- A pull rod inside a robot's finger: as the finger closes by 80°, it curls the fingertip.
- Datum: the fixed 3 mm pin in the palm, with x toward the fingertip's 2 mm pin, 37.7 mm away. The rod turns on both pins.
- The finger's round hub, 9.6 mm in diameter, is in the way. Seen from the rod, its centre moves from (−2.0, −8.3) with the finger open to (7.7, −3.7) with it closed.
- At the fingertip the rod runs in a slot 2.1 mm wide.
- Pull: up to 70 N, if one finger takes the whole hand drive's peak.
- Handled by visitors, indoors, without grease.
- 180 a year.

A straight bar fails here. With the finger closed, the hub reaches 1.1 mm above the line between the pins. The rod therefore rises to 4.4 mm at x = 7 and comes back to the line at x = 22. It passes the hub with about 0.5 mm to spare.

The slot allows 2.1 mm, so 1.5 mm sheet runs with 0.3 mm on each side. The crank turns the pull into bending: 70 × 4.4 = 308 N mm. On the narrowest 3.5 mm of the strip, bending and pull together give about 115 MPa. Stainless 304 yields at about 205, and it needs no coating that would wear off at the pins.

The eyes are 6.4 and 5.6 mm across, with more than 1.6 mm of wall. Their holes are reamed to 3.1 and 2.1 mm, 0.1 mm over the pins, so they turn freely. The profile is laser cut flat and tumbled smooth.

The part in CadQuery (millimetres):

```python
"""Finger rod. Cranked round the finger's hub; it pulls the tip in as the finger closes."""

import math
import cadquery as cq

PHALANX = 35
ROD_T = 1.5
CRANK = 8.5
CRANK_ANGLE = 35
PIVOT_FREE = 2.1


def polar(r, angle, about=(0, 0)):
    return about[0] + r * math.cos(math.radians(angle)), about[1] + r * math.sin(math.radians(angle))


TIP_PIN = polar(CRANK, 180 + CRANK_ANGLE)
ROD_LENGTH = math.hypot(2 * TIP_PIN[0], PHALANX)

spine = [(0, 0), (7, 4.4), (22, 0), (ROD_LENGTH, 0)]
rod = (
    cq.Workplane("XY")
    .polyline([(x, y - 2.1) for x, y in spine] + [(x, y + 2.1) for x, y in spine[::-1]])
    .close()
    .extrude(ROD_T)
    .edges("|Z")
    .fillet(1)
    .union(cq.Workplane("XY").circle(3.2).extrude(ROD_T))
    .union(cq.Workplane("XY").center(ROD_LENGTH, 0).circle(2.8).extrude(ROD_T))
    .faces(">Z")
    .workplane(origin=(0, 0, 0))
    .pushPoints([(0, 0)])
    .hole(3.1)
    .pushPoints([(ROD_LENGTH, 0)])
    .hole(PIVOT_FREE)
)

result = rod
```
